- The gripping surface in a robot hand's palm. It presses tool handles against the fingers and passes the force to a sensor film beneath.
- Datum: the film, a flat surface; x toward the little finger, z toward the fingertips.
- It lies in a recess of the palm cover, which leaves 0.3 mm all round a smooth curve through (-10, 98), (-2, 94), (11, 90.5), (15.5, 85), (17.5, 66), (20.5, 54), (27.5, 43), (28, 32), (26, 23.5), (21, 20.5), (6, 20.5), (0, 25), (-3.5, 45), (-9.5, 63), (-18, 75), (-26, 84), (-25.5, 90), (-18, 93).
- The cover's crowned surface stands roughly 3 to 5 mm over the film.
- Load: 80 N from a handle that lies across the palm.
- Screws lie under it, so it must come off and go back. Peelable tape holds it on the film.
- Dry rooms, some skin grease and oil. 100 a year.

The pad has to grip, and it has to put the handle's force on the film rather than on the cover. Its face therefore repeats the cover's crown but stands 0.4 mm proud, so a handle meets rubber first. The back is flat, to bear evenly on the film.

NBR grips and withstands grease and oil. The pad is 3 to 5 mm thick with a curved face, so it can't be cut from sheet. One simple press mould makes it; the flat back is the parting face, and nothing is undercut.

Grooves run across the palm, 1 mm wide and 0.6 mm deep at a pitch of 2.5 mm. They leave 1.5 mm ribs that lie along the handle and resist its slipping toward the fingertips or the heel. There are eight near the heel and ten under the fingers, with a smooth field between.

The grooves stop 2 mm short of the outline. The rim stays whole, and doesn't tear when the pad is peeled off to reach the screws.

The part in CadQuery (millimetres):

```python
"""Palm pad. The ribbed rubber pad; its flat back lies on the film at z = 0. Here y points to the fingertips (the brief's z), and z out of the palm."""

import math
import cadquery as cq

FINGER_PITCH = 19.5
PALM_ROWS = (
    (11, 29.5, 0.1, -10.6, 20, 0, 28.4, 4, 0.1),
    (17, 34, 1, -11.2, 15, 0, 28.7, 4.2, 0.3),
    (25, 37, 3, -10.6, 10, 0.2, 28.9, 4.2, 1),
    (34, 38.6, 3, -9.8, 8, 0.5, 29.2, 3.7, 1.6),
    (60, 40, 0.6, -7.6, 8, 2, 29.8, 2.5, 2),
    (80, 40.6, 0.6, -6, 8, 2.2, 30.2, 1.9, 2.2),
    (94, 41, 0.3, -4.8, 11, 1.2, 30.5, 1.5, 2.2),
)
PALM_TOP, CAP_Z, CAP_Y = 118, (112, 114.5, 111.5, 106), 24.6
PALM_PAD = ((-10, 98), (-2, 94), (11, 90.5), (15.5, 85), (17.5, 66), (20.5, 54), (27.5, 43), (28, 32), (26, 23.5), (21, 20.5), (6, 20.5), (0, 25), (-3.5, 45), (-9.5, 63), (-18, 75), (-26, 84), (-25.5, 90), (-18, 93))
PAD_PROUD = 0.4
PAD_BACK_Y = -8.1
PAD_TILT = 4.7
RIB_PITCH, RIB_GROOVE, RIB_DEPTH, RIB_FIELDS, RIB_MARGIN = 2.5, 1, 0.6, ((25, 8), (67, 10)), 2  # fields: lowest groove, count


def sin(degrees):
    return math.sin(math.radians(degrees))


def cos(degrees):
    return math.cos(math.radians(degrees))


def blended(points, z):
    """A level outline through (x, y, blend) corners, each eased over its blend length."""
    at = [cq.Vector(x, y, z) for x, y, _ in points]
    eased = []
    for k, here in enumerate(at):
        blend = points[k][2]
        ends = []
        for j in (k - 1, (k + 1) % len(at)):
            along = at[j] - here
            share = 0.94 * blend / (blend + points[j][2])
            ends.append(here + along.normalized() * min(blend, along.Length * share))
        eased.append((ends[0], here, ends[1]))
    edges = []
    for arc, following in zip(eased, eased[1:] + eased[:1]):
        edges += [cq.Edge.makeBezier(list(arc)), cq.Edge.makeLine(arc[2], following[0])]
    return cq.Wire.assembleEdges(edges)


def row_at(rows, z):
    """The row at height z, on curves through the given rows that never overshoot them."""
    rows = sorted(rows)
    rates = [[(v - u) / (b[0] - a[0]) for u, v in zip(a, b)] for a, b in zip(rows, rows[1:])]
    slopes = [rates[0], *([2 * p * q / (p + q) if p * q > 0 else 0 for p, q in zip(a, b)] for a, b in zip(rates, rates[1:])), rates[-1]]
    k = min(max(sum(row[0] <= z for row in rows) - 1, 0), len(rows) - 2)
    h = rows[k + 1][0] - rows[k][0]
    t = (z - rows[k][0]) / h
    return [(1 + 2 * t) * (1 - t) ** 2 * a + t * (1 - t) ** 2 * h * p + t * t * (3 - 2 * t) * b + t * t * (t - 1) * h * q
            for a, b, p, q in zip(rows[k], rows[k + 1], slopes[k], slopes[k + 1])]


def steps(first, last, count):
    return [first + (last - first) * k / (count - 1) for k in range(count)]


def palm_section(z, row, cap_y=None):
    """The palm's outline at one height: a crowned front, and four ridges on the back."""
    _, half, ball, front, thenar, swell, back, fall, valley = row
    pitch = FINGER_PITCH * (half + 20) / (PALM_ROWS[-1][1] + 20)

    def ridge(x, k, down=0.0):
        y = back - fall * (x / (half - 4)) ** 2 if cap_y is None else cap_y[k]
        return y - down

    shoulder = 5 if cap_y is None else 2
    rear = [(half, ridge(half - 4, 3, shoulder), 2), (half - 4, ridge(half - 4, 3), 1.5)]
    for k in (3, 2, 1):
        x = (k - 2) * pitch
        floor = min(ridge(x, k, valley), ridge(x, k - 1, valley))
        rear += [(x + 3.2, ridge(x + 3.2, k), 1.5), (x, floor, 1), (x - 3.2, ridge(x - 3.2, k - 1), 1.5)]
    rear += [(4 - half, ridge(half - 4, 0), 1.5), (-half, ridge(half - 4, 0, shoulder), 2)]
    face = [(-half - ball, front + 3.5, thenar), (-0.15 * half, front - 0.3, 10), (0.5 * half, front + 0.6, 6),
            (0.74 * half, front + 1.5 - swell, 5), (half, front + 4, 8)]
    return blended(face + rear, z)


def palm_body():
    """The palm's outer body."""
    bottom, crest = PALM_ROWS[0][0], PALM_ROWS[-1][0]
    last = PALM_ROWS[-1]
    cap_y = [last[6] - 0.8 + (CAP_Y - last[6] + 0.8) * (PALM_TOP - crest) / (z - crest) for z in CAP_Z]
    top = (PALM_TOP, last[1] - 1, last[2], last[3] + 4.5, last[4], 0.2, *last[6:8], 1)
    body = cq.Solid.makeLoft([palm_section(z, row_at(PALM_ROWS, z)) for z in steps(bottom, crest, 12)])
    cap = cq.Solid.makeLoft([palm_section(crest, last), palm_section(PALM_TOP, top, cap_y)], True)
    return cq.Workplane(obj=body).union(cq.Workplane(obj=cap))


def pad_outline(grow=0.0):
    centre = [cq.Vector(*p) for p in PALM_PAD]
    normals = [(b - a).normalized().cross(cq.Vector(0, 0, -1)) for a, b in zip(centre[-1:] + centre, centre[1:] + centre[:1])]
    return cq.Workplane("XY").spline([p + n * grow for p, n in zip(centre, normals)], periodic=True, makeWire=True)


PAD_PLANE = cq.Plane(origin=(0, PAD_BACK_Y, 0), xDir=(1, 0, 0), normal=(0, -cos(PAD_TILT), sin(PAD_TILT)))
palm = palm_body().val()


def face(proud):
    return cq.Workplane(obj=palm.moved(cq.Location(PAD_PLANE).inverse * cq.Location(cq.Vector(0, -proud, 0))))


grooves = (
    cq.Workplane("XY")
    .pushPoints([(0, first + k * RIB_PITCH) for first, count in RIB_FIELDS for k in range(count)])
    .rect(100, RIB_GROOVE)
    .extrude(15)
    .intersect(pad_outline(-RIB_MARGIN).extrude(15))
    .cut(face(PAD_PROUD - RIB_DEPTH))
)

result = pad_outline().extrude(15).intersect(face(PAD_PROUD)).cut(grooves)
```
